Three hinged bolts clamp the lid of a lacquer pressure tank, and the user swings them aside to refill it. Each turns on a 10 mm pin between two lugs 16.6 mm apart; the lid's underside is 56 mm above the pin, the lid is 12 mm thick, and its open slots are 11.5 mm wide. An M10 eye nut, tightened by hand, sits on top. Pressure pulls each bolt with 3.2 kN in service and 4.8 kN in the proof test. Lacquer drips on the threads; 1,200 are needed yearly.

A forged eye bolt would need a die, and 1,200 a year can be turned from bar instead. The bar is 16 mm, so it fills the gap between the lugs with 0.6 mm of play. A 10.2 mm cross hole makes the eye. Stainless 303 turns well and keeps lacquer and solvent from rusting the thread.

The eye and the thread's relief are the weakest sections, both about 50 mm². At 4.8 kN they carry some 95 MPa.

The 16 mm shank can't enter the lid's slot, so it ends 3 mm below the lid. An 8 mm relief fills those 3 mm, and the M10 thread starts level with the lid's underside. It ends 10 mm above the lid, which gives the nut one diameter of grip and few turns to undo. Both ends and the shoulder are chamfered for the user's hands.

The part in OpenSCAD (millimetres):

```openscad
// Swing bolt.

$fn = 96;

TANK_H = 294;
LID_T = 12;
BOLT_D = 16;
PIVOT_Z = 238;
PIVOT_D = 10;
LID_TOP = TANK_H + LID_T;

BOLT_RELIEF = 3;
BOLT_THREAD = [TANK_H - BOLT_RELIEF - PIVOT_Z, LID_TOP + 10 - PIVOT_Z];

r = BOLT_D / 2;
shoulder = BOLT_THREAD[0];
top = BOLT_THREAD[1];
eps = 0.01;

// Revolves an outline of [radius, height] about Z.
module turned(outline) {
    rotate_extrude()
        polygon(outline);
}

module bolt() {
    difference() {
        turned([
            [0, -11],
            [r - 1, -11],
            [r, -10],
            [r, shoulder - 1],
            [r - 1, shoulder],
            [4, shoulder],
            [4, shoulder + BOLT_RELIEF],
            [5, shoulder + BOLT_RELIEF],
            [5, top - 1],
            [4, top],
            [0, top]
        ]);
        rotate([90, 0, 0])
            cylinder(d = PIVOT_D + 0.2, h = BOLT_D + 2 * eps, center = true);
    }
}

bolt();
```
